A sprung wheel frame swings on two shoulder screws, one a side. Each screw has a 16 × 50 shoulder and an M12 thread 18 long. Its head end is held in a chassis side plate. We need the piece that holds the threaded end, so that the screw is supported on both sides of the frame.

It stands on the rear face of a flat steel bulkhead. The screw's axis runs parallel to that face, 25 mm behind it. The shoulder ends 49 mm inward of the side plate's outer face, and there it must seat.

The frame loads each screw with about 350 N, of which this piece takes under half. The axis must line up with the side plate's hole after all welding is done. Quantity: 100 a year.

Under half of 350 N is about 150 N, acting 25 mm from the weld. That makes 3.8 Nm, and a section 10 × 28 sees only 3 MPa. Strength therefore doesn't set the thickness; the thread does. Ten millimetres gives an M12 thread 5.7 turns and the shoulder a firm face to seat on.

I laser cut the lug from 10 mm S235, which welds readily to the bulkhead. Its outline is a 28 mm round end about the screw, carried straight back to the weld at full width. That leaves 8 mm of steel round the thread, and the weld gets the full 28 mm height.

The hole is drilled and tapped after welding, in line with the side plate's hole. A thread cut beforehand would move with the weld and bind the screw.

The model, in build123d:

```python
"""Pivot lug. The origin is on the screw's axis, midway through the lug's thickness; x runs along the screw, and the bulkhead's rear face is at y = -25."""

from build123d import *

PLATE = 4
BULK_Y = 3
BAY_Y = BULK_Y + PLATE
PIVOT_Y = 32
PIN_THREAD = 12
PIVOT_LUG_T = 10


def on_x(x):
    """Sketch in y and z, facing +x."""
    return Plane.YZ.offset(x)


def outline(plane, corners):
    """A polygon; a third number rounds that corner."""
    with BuildSketch(plane) as shape:
        with BuildLine():
            Polyline(*[c[:2] for c in corners], close=True)
        make_face()
        for c in corners:
            if len(c) > 2:
                fillet(shape.vertices().sort_by_distance((*c[:2], 0))[0], c[2])
    return Sketch([f if f.normal_at().dot(plane.z_dir) > 0 else -f for f in shape.sketch.faces()])


def oblong(plane, u0, u1, v0, v1, r=0):
    return outline(plane, [(u, v, r) if r else (u, v) for u, v in ((u0, v0), (u1, v0), (u1, v1), (u0, v1))])


def bosses(plane, spots, d, height):
    """Round bosses that stand on the plane."""
    with Locations(*[plane.location * Pos(*s) for s in spots]):
        Cylinder(d / 2, height, align=(Align.CENTER, Align.CENTER, Align.MIN))


def holes(plane, spots, d, depth, sunk=0):
    """Holes from the plane into the piece behind it; sunk is the diameter of a 90 degree countersink."""
    with Locations(*[plane.location * Pos(*s) for s in spots]):
        Cylinder(d / 2, depth, align=(Align.CENTER, Align.CENTER, Align.MAX), mode=Mode.SUBTRACT)
        if sunk:
            Cone(d / 2, sunk / 2, (sunk - d) / 2, align=(Align.CENTER, Align.CENTER, Align.MAX), mode=Mode.SUBTRACT)


CENTRE = [(0, 0)]

t = PIVOT_LUG_T
with BuildPart() as lug:
    extrude(oblong(on_x(-t / 2), BAY_Y - PIVOT_Y, 0, -14, 14), t)
    bosses(on_x(-t / 2), CENTRE, 28, t)
    holes(on_x(t / 2), CENTRE, PIN_THREAD, t)

result = lug.part
```
